Navigation lamps shine from the ends of a spraying drone's arms, and this clear cover closes each one against sun, chemicals, hose water and knocks in transport. Measured from the lamp's axis on the flat end of the arm, it fits over a round LED board, 42 mm across and 1.6 mm thick, which is bedded in the cover with silicone and lies on an O-ring of 39 mm bore and 1.5 mm cord that the cover has to keep squeezed by 0.3 mm; M3 threads in the arm's end lie at (17, −20) and (−17, 20) mm. The yearly need is 1,600.

Clear, tough against knocks and needed 1,600 times a year: that points to injection-moulded polycarbonate. Bare, it would fail the rest of the need: sun yellows it, and the solvents in sprays and alkaline cleaners craze it, first where the screws strain it. So it is moulded in a UV-stabilised grade and dipped in a siloxane hard coat, the kind that guards car headlamps.

The cover is a cup 44 mm across and 17 mm high with a 2.2 mm wall. A recess 42.3 mm across and 2.8 mm deep takes the board. That depth is the board's 1.6 mm plus 1.2 mm for the squeezed O-ring, so the cover reaches the arm's end just as the seal has its 0.3 mm. The shoulder above the recess presses on the board's rim, outside the LEDs. The board is pushed home on it while the silicone is wet, so that this takes none of the depth but fills the 0.15 mm gap round the board's edge in an unbroken ring. That keeps water from the LEDs; the O-ring lies behind the board and guards only the arm.

Two ears on a 4.4 mm flange carry the screws, opposite each other so that the ring is pressed evenly. Twelve shallow beads on the face spread the light. The outside has 2° of draft, and the mould parts under the flange, which keeps the parting line off the window.

CAD program (CadQuery, mm):

```python
"""Lamp lens. A clear cup with a ring of beads that spread the light; its flange presses the lamp board onto an O-ring on the end of the mount."""

import math
import cadquery as cq

CLEAR = {3: 3.4, 4: 4.5, 5: 5.5, 6: 6.6}


def tan(angle):
    return math.tan(math.radians(angle))


BOARD_T = 1.6
O_RING_SQUEEZE = 0.3
LAMP_SCREWS = [(17, -20), (-17, 20)]
LENS_D = 44
LENS_H = 17
LENS_WALL = 2.2
LENS_FLANGE = 4.4
LENSLETS = (12, 13, 4)  # count, circle and radius of the beads on its face
LAMP_BOARD_D = 42
LAMP_SEAL = (39, 1.5)  # bore and cord of the O-ring between board and mount
LAMP_GAP = LAMP_SEAL[1] - O_RING_SQUEEZE
DRAFT = 1


def turn(profile, radius):
    """Revolves a profile of (radius, height) about Z, with its upper outer corner rounded."""
    face = cq.Sketch().polygon([*profile, profile[0]]).vertices(">>Y[-2]").fillet(radius).reset()
    return cq.Workplane("XZ").placeSketch(face).revolve(360, (0, 0), (0, 1))


LENS_LEAN = LENS_H * tan(2 * DRAFT)
LENS_ROOM = [
    (0, 0), (LAMP_BOARD_D / 2 + 0.15, 0), (LAMP_BOARD_D / 2 + 0.15, LAMP_GAP + BOARD_T), (LENS_D / 2 - LENS_WALL, LAMP_GAP + BOARD_T),
    (LENS_D / 2 - LENS_WALL - LENS_LEAN, LENS_H - LENS_WALL - 1), (0, LENS_H - LENS_WALL),
]

count, circle, bead = LENSLETS

# A round flange with two screw lugs, drawn with the lugs along X and then turned to the screws
screw_x, screw_y = LAMP_SCREWS[0]
reach = math.hypot(screw_x, screw_y)
rim = LENS_D / 2 + 2.5
lug = 9 / 2
root = math.sqrt(rim**2 - lug**2)  # where the lug's sides meet the rim
flange = (
    cq.Workplane("XY")
    .moveTo(root, -lug)
    .lineTo(reach, -lug)
    .threePointArc((reach + lug, 0), (reach, lug))
    .lineTo(root, lug)
    .threePointArc((0, rim), (-root, lug))
    .lineTo(-reach, lug)
    .threePointArc((-reach - lug, 0), (-reach, -lug))
    .lineTo(-root, -lug)
    .threePointArc((0, -rim), (root, -lug))
    .close()
    .extrude(LENS_FLANGE, taper=2 * DRAFT)
    .rotate((0, 0, 0), (0, 0, 1), math.degrees(math.atan2(screw_y, screw_x)))
)

cup = turn([(0, 1), (LENS_D / 2, 1), (LENS_D / 2 - LENS_LEAN, LENS_H - 1), (0, LENS_H)], 3 + LENS_WALL)
beads = (
    cq.Workplane("XY", origin=(0, 0, LENS_H + 0.3 - bead))
    .polarArray(circle, 0, 360, count)
    .sphere(bead, direct=cq.Vector(-1, 0, 0), combine=False)
)
screw_holes = cq.Workplane("XY").pushPoints(LAMP_SCREWS).circle(CLEAR[3] / 2).extrude(LENS_FLANGE)

result = flange.union(cup).union(beads).cut(turn(LENS_ROOM, 3)).cut(screw_holes)
```
